In a small servo this gear turns on a fixed steel pin of 1.2 mm and takes the motor's speed down to the next gear; both neighbours stand on one axis, 7.2 mm away. With heights from its underside, which runs on a 2.3 mm pad, it is driven by a 7-tooth brass pinion (module 0.3, 25°, shift +0.35) from −0.1 to 1.5 mm, and drives a 46-tooth wheel (module 0.25, 20°, shift −0.19) that lies from 1.1 to 2.6 mm and can lift by 0.2 mm. Another gear on the same pin must rest on its top at 2.9 mm. It turns at about 4,200 rpm, and at stall the teeth carry 2.6 N from the motor and 9.4 N to the wheel, greased and in damp air; 20,000 a year.

Two sets of teeth on one bore, at this volume and these forces, suit a single moulding in glass-filled nylon. It draws from a flat underside, so the mould needs only two halves.

The centres give the counts: 48 − 7 = 41 teeth for the wheel, and 11 for the pinion, whose shift of +0.5 makes up the rest of the 7.2 mm and strengthens its roots. The wheel is 0.8 mm thick, which leaves 0.3 mm under the wheel above.

The pinion's teeth end at 2.8 mm, so that they still cover their partner when it lifts. Above them a plain collar, 2.3 mm across, rises to 2.9 mm and gives the upper gear a smooth face to run on instead of tooth ends.

The bore is 1.23 mm. More play would open the centres of such fine teeth, so it's formed on a ground core pin. Between bore and tooth roots 0.56 mm of nylon remains.

CAD program (build123d, mm):

```python
"""First gear. A plain collar above its pinion carries the third gear."""

import math
from collections import namedtuple
from build123d import *

DECK_Z = 18
RUN_PLAY = 0.03
Mesh = namedtuple("Mesh", "module pinion wheel centres face angle shift backlash")  # shift: the pinion's, in modules
MESH_1 = Mesh(0.3, 7, 41, 7.2, 0.8, 25, 0.35, 0.05)  # motor to first gear
MESH_2 = Mesh(0.25, 11, 46, 7.2, 1.5, 20, 0.5, 0.03)  # first to second
ROOT_GAP = 0.07
TIP_GAP = 0.15
GEAR_GAP, END_FLOAT = 0.3, 0.2  # every gear stands on its thrust face, and can lift by END_FLOAT at most
FIRST_Z = DECK_Z + TIP_GAP
SECOND_Z = FIRST_Z + MESH_1.face + GEAR_GAP
THIRD_Z = OUTPUT_Z = SECOND_Z + MESH_2.face + GEAR_GAP
PIN_D = 1.2
PIN_END = 0.1
THRUST_D = 2.3
UP = (Align.CENTER, Align.CENTER, Align.MIN)


def polar(r, degrees):
    return r * math.cos(math.radians(degrees)), r * math.sin(math.radians(degrees))


def edges_at(part, z):
    return [e for e in part.edges() if all(abs((e @ t).Z - z) < 1e-3 for t in (0, 0.5, 1))]


def rims(part, z, d):
    """The round edges of about that diameter at that height."""
    return [e for e in edges_at(part, z) if e.geom_type == GeomType.CIRCLE and abs(2 * e.radius - d) < 0.2]


def involute(angle):
    return math.tan(angle) - angle


def tip_d(module, teeth, shift):
    return module * (teeth + 2 + 2 * shift)


def gear_outline(mesh, teeth, shift, backlash, first):
    """Involute teeth; each root is one arc, tangent to both flanks. One tooth points to the angle `first`."""
    module, alpha = mesh.module, math.radians(mesh.angle)
    base = module * teeth / 2 * math.cos(alpha)
    tip = tip_d(module, teeth, shift) / 2
    root = tip - 2 * module - ROOT_GAP

    def pressure(r):
        return math.acos(min(base / r, 1))

    def half(r):
        """Half a tooth's angle at that radius."""
        at_pitch = (math.pi / 2 + 2 * shift * math.tan(alpha) - backlash / module) / teeth
        return at_pitch + involute(alpha) - involute(pressure(r))

    foot = root  # rises to where the root's arc meets the flank
    for _ in range(20):
        gap = math.pi / teeth - half(foot)
        foot += root - foot * (math.cos(pressure(foot)) - math.sin(gap)) / math.cos(gap + pressure(foot))
    flank = [(r, math.degrees(half(r))) for r in (foot + (tip - foot) * k / 8 for k in range(9))]
    step, at_foot, at_tip, edges = 360 / teeth, flank[0][1], flank[-1][1], []
    for a in (first + k * step for k in range(teeth)):
        edges += [Edge.make_spline([Vector(polar(r, a + side * angle)) for r, angle in flank]) for side in (-1, 1)]
        edges.append(Edge.make_three_point_arc(*[polar(tip, a + side * at_tip) for side in (-1, 0, 1)]))
        edges.append(Edge.make_three_point_arc(polar(foot, a + at_foot), polar(root, a + step / 2), polar(foot, a + step - at_foot)))
    return Face(Wire(edges))


def pinion_outline(mesh, toward):
    """A tooth points toward the wheel."""
    return gear_outline(mesh, mesh.pinion, mesh.shift, 0, toward)


def wheel_shift(mesh):
    """What makes up the centre distance."""
    alpha, teeth = math.radians(mesh.angle), (mesh.pinion + mesh.wheel) / 2
    working = math.acos(mesh.module * teeth * math.cos(alpha) / mesh.centres)
    return teeth * (involute(working) - involute(alpha)) / math.tan(alpha) - mesh.shift


def wheel_outline(mesh, toward):
    """A gap points toward the pinion; the wheel carries the backlash."""
    return gear_outline(mesh, mesh.wheel, wheel_shift(mesh), mesh.backlash, toward + 180 / mesh.wheel)


with BuildPart() as gear:
    extrude(wheel_outline(MESH_1, 180), MESH_1.face, dir=(0, 0, 1))
    extrude(pinion_outline(MESH_2, 180), SECOND_Z + MESH_2.face + END_FLOAT - FIRST_Z, dir=(0, 0, 1))
    Cylinder(THRUST_D / 2, THIRD_Z - FIRST_Z, align=UP)
    Hole((PIN_D + RUN_PLAY) / 2)
    chamfer(rims(gear, THIRD_Z - FIRST_Z, PIN_D), PIN_END)

result = gear.part
```
